This housing carries the vertical axis of a dispensing robot: motor, belt and one rail. Datum: the motor's axis in the rear mounting plane; d down, r right, f forward.

- Behind: NEMA 23 motor (38.1 pilot, M4 on a 47.14 square). Carriage with M4 threads at r -52 and 20, d 65 and 159, and 4 mm dowels, 5 proud, at r 0, same d.
- Rail 15 wide, 220 long, seat at f 16, centre r -30; six M3 screws at 40 pitch from d 2.
- Idler pin, a hexagon 11.5 across corners, at d 210, moving 8 up and 3 down. Its slide needs M5 at d 202, its jack M3 at d 228, both at r ±13.
- The slide's back runs at f 32, and at f 37 beyond 44 from the centre line r -16. A fixed cover, 80 wide, starts at f 46; gaps must stop a 12 mm finger.
- Home sensor: two M3 at d 25.5, r ±3.5; its lead passes the floor at d 33, r 0. Balance spring's post: M4 at d -22, r -54.
- End plates: three M3 in each end, at r -44 and 12, f 3, and at r -30, f 9. Motor hood: M3 in both side walls at d -17 and 33, f 10.
- Limits: d -35 to 265.
- Load: 3.4 kg, 125 N along d.
- 500 yearly.

Everything lies along one direction, so the housing is a 6063-T6 extrusion, 288 mm long. Rail seat, motor pilot, idler opening and dowel holes are cut in one set-up.

The section is a tray 100 mm wide. Its 6 mm floor gives the idler's M5 screws 6 mm of thread. Walls 5 mm thick rise to f 36, 1 mm under the slide's raised edges, and leave 11.5 mm to the cover.

A solid land carries the rail. It is milled down 1 mm to f 16, leaving a shoulder that sets the rail straight. Two of the motor's threads fall under this land, so they are blind; the other two go through the floor.

Carriage screws are countersunk into the floor, out of the belt's way. One dowel hole is round, the other a slot. The idler's opening is 13 mm wide and lets the pin travel from d 202 to 213. The housing ends at d 256, past the rail's end at d 212 and the jack at d 228.

The part in CadQuery (millimetres):

```python
"""Z body, lying on its back: from the brief's datum, X is d, Y is r and Z is f."""

import math
import cadquery as cq

BOTH = (-1, 1)
PITCH = {3: 0.5, 4: 0.7}
CLEARANCE = {4: 4.5}
COUNTERSINK = 2.24  # ISO 10642 head, times the thread
DRILL_POINT = 118


def point_of(d):
    """Length of a twist drill's point."""
    return d / 2 / math.tan(math.radians(DRILL_POINT / 2))


def tapped(plane, m, length):
    """Blind tapped holes, into the metal from the points of a workplane."""
    d = round(m - PITCH[m], 1)
    depth = length + 3 * PITCH[m]
    hole = (
        cq.Workplane("XZ")
        .polyline([(0, 0), (m / 2, 0), (m / 2, length), (d / 2, length), (d / 2, depth), (0, depth + point_of(d))])
        .close()
        .revolve(360, (0, 0, 0), (0, 1, 0))
        .val()
    )
    return plane.eachpoint(lambda loc: hole.moved(loc), True)


beam_z = 446
slide_z = 466
z_middle = 456
floor_t, channel_half = 6, 20
carriage_z = 32  # top of the ball blocks
motor_bolts = 47.14
motor_pilot = 38.1
sensor_x, sensor_screw_x, sensor_screw_y = 33, 25.5, 3.5
slide_screw_back, slide_screw_y, jack_ahead, jack_screw_y = 8, 13, 18, 13
idler_slack, idler_take_up = 8, 3  # the idler's travel; lifting the belt over a flange takes 4.5
small_slip = 4.02
dowel_float = 1

# MGN15C
rail_w, guide_height = 15, 16

z_motor_z, z_belt_offset = 558, 16
short_centres = 210
rail_y, rail_middle = -30, z_motor_z - z_middle
rail_screws, rail_screw_step = 6, 40
z_seat = carriage_z - guide_height

carriage_half = 51
arm_t = 8
arm_y, arm_screw_x = carriage_half - arm_t / 2, 36
z_body_top, z_body_bottom, z_half, z_wall, z_front = 590, 302, 50, 5, 36  # the walls leave a gap of 11.5 to the cover, too narrow for a finger
z_start, z_end, z_centre = z_motor_z - z_body_top, z_motor_z - z_body_bottom, -z_belt_offset
z_land = z_seat + 1
z_end_screws = [(-44, 3), (12, 3), (-30, 9)]
spring_y = -54
top_post_x = -22
hood_screw_zs, hood_screw_in = (525, 575), 10
z_dowels = [(z_motor_z - beam_z + s * arm_y, 0) for s in BOTH]

# the extruded profile, with the rail's seat milled below its land
y0, y1 = z_centre - z_half, z_centre + z_half
seat_edge = rail_y + rail_w / 2
body = (
    cq.Workplane("YZ", origin=(z_start, 0, 0))
    .polyline([
        (y0, 0), (y1, 0), (y1, z_front), (y1 - z_wall, z_front), (y1 - z_wall, floor_t),
        (-channel_half, floor_t), (-channel_half, z_land), (seat_edge, z_land), (seat_edge, z_seat),
        (-40, z_seat), (-40, floor_t), (y0 + z_wall, floor_t), (y0 + z_wall, z_front), (y0, z_front),
    ])
    .close()
    .extrude(z_end - z_start)
    .edges("|X")
    .edges("<Z or >Z")
    .fillet(1)
)

# carriage screws
body = (
    body.copyWorkplane(cq.Workplane("XY", origin=(0, 0, floor_t)))
    .pushPoints([(z_motor_z - beam_z + b * arm_y, z_centre + a * arm_screw_x) for a in BOTH for b in BOTH])
    .cskHole(CLEARANCE[4], COUNTERSINK * 4, 90)
)

# holes through the floor
floor_holes = (
    cq.Workplane("XY")
    # motor pilot
    .circle((motor_pilot + 0.1) / 2)
    .extrude(floor_t)
    # idler pin
    .pushPoints([(short_centres + (idler_take_up - idler_slack) / 2, 0)])
    .slot2D(idler_slack + idler_take_up + 13, 13)
    .extrude(floor_t)
    # sensor lead
    .pushPoints([(sensor_x, 0)])
    .circle(5 / 2)
    .extrude(floor_t)
    # sensor and jack block
    .pushPoints(
        [(sensor_screw_x, s * sensor_screw_y) for s in BOTH]
        + [(short_centres + jack_ahead, s * jack_screw_y) for s in BOTH]
    )
    .circle(3 / 2)
    .extrude(floor_t)
    # idler slide
    .pushPoints([(short_centres - slide_screw_back, s * slide_screw_y) for s in BOTH])
    .circle(5 / 2)
    .extrude(floor_t)
    # post and motor through
    .pushPoints([(top_post_x, spring_y)] + [(a * motor_bolts / 2, motor_bolts / 2) for a in BOTH])
    .circle(4 / 2)
    .extrude(floor_t)
    # dowel
    .pushPoints(z_dowels[:1])
    .circle(small_slip / 2)
    .extrude(floor_t)
    # dowel slot
    .pushPoints(z_dowels[1:])
    .slot2D(dowel_float + small_slip, small_slip)
    .extrude(floor_t)
)
body = body.cut(floor_holes)

# rails
rail_plane = cq.Workplane("YX", origin=(rail_middle, rail_y, z_seat))
body = body.cut(tapped(rail_plane.rarray(1, rail_screw_step, 1, rail_screws), 3, 6))

# motor
motor_points = [(a * motor_bolts / 2, -motor_bolts / 2) for a in BOTH]
body = body.cut(tapped(cq.Workplane("XY").pushPoints(motor_points), 4, 7))

# top and bottom
top_plane = cq.Workplane("YZ", origin=(z_start, 0, 0)).pushPoints(z_end_screws)
bottom_plane = cq.Workplane("ZY", origin=(z_end, 0, 0)).pushPoints([(z, y) for y, z in z_end_screws])
body = body.cut(tapped(top_plane, 3, 9)).cut(tapped(bottom_plane, 3, 9))

# hood left and right
for s in BOTH:
    hood_holes = (
        cq.Workplane("XZ", origin=(0, z_centre + s * z_half, 0))
        .pushPoints([(z_motor_z - z, hood_screw_in) for z in hood_screw_zs])
        .circle(3 / 2)
        .extrude(s * z_wall)
    )
    body = body.cut(hood_holes)

result = body
```
